At the tail of a model glider, this rear end of a pushrod links a nylon tube to the elevator's horn, and it must come off again for service. From the point where the rod's line meets the horn's pin axis, the tube's end is 157 mm forward, with a 2.05 mm bore, and a fixed guide round the tube begins at 166 mm; the horn's eye, 2.03 mm in bore, lies 3.1 to 6.3 mm to the side, on an axis 0.75 degrees off square to the rod. A stalled servo pushes with 32 N, the elevator swings 15 degrees each way on an 11.4 mm lever, with as little play as possible, grass may be wet, and there are two per aircraft, twelve a year.

One bent wire can be both rod and pin, which leaves only one joint with play at this end. Stainless 304 wire of 2 mm fits the eye with 0.03 mm to spare and doesn't rust.

Ahead of the horn the rod is unsupported for 166 mm, and for 169 mm at the end of its travel. Taken as wire pinned at both ends, it buckles there at π² × 193,000 × 0.785 / 169² = 52 N, against 32 N from the stalled servo.

The straight leg is 175 mm long, so 18 mm of it is bonded in the tube. The other leg is turned 0.75 degrees past square, to lie along the horn's pin axis. The bend has an inside radius of one wire diameter and ends 3 mm to the side, just before the eye begins at 3.1 mm.

That leg is 9.3 mm long. It passes through the eye and carries an M2 thread on its last 3.4 mm for a self-locking nut, so the rod can be taken off.

CAD program (CadQuery, mm):

```python
"""Elevator rod. The bent end lies along the hinge; it is the horn's pin and takes a nut. The straight end is bonded in the pushrod's tube."""

import math

import cadquery as cq

ROD_D = 2
ROD_BEND = 3
ROD_LEG = 9.3
ROD_SKEW = 0.75
ROD_WIRE = 175
LEG_WAY = cq.Vector(0, 1, 0).transform(
    cq.Plane.XY().rotated((0, 0, ROD_SKEW)).rG
) if False else cq.Vector(
    -math.sin(math.radians(ROD_SKEW)), math.cos(math.radians(ROD_SKEW)), 0
)  # of an elevator rod's bent end

bend_start = ROD_BEND * math.tan(math.radians(90 + ROD_SKEW) / 2)  # from the corner
bend_end = LEG_WAY * bend_start
leg_end = LEG_WAY * ROD_LEG

path = (
    cq.Workplane("XY")
    .moveTo(-ROD_WIRE, 0)
    .lineTo(-bend_start, 0)
    .tangentArcPoint((bend_end.x, bend_end.y), relative=False)
    .lineTo(leg_end.x, leg_end.y)
)

rod = cq.Workplane("YZ", origin=(-ROD_WIRE, 0, 0)).circle(ROD_D / 2).sweep(path)

result = rod
```
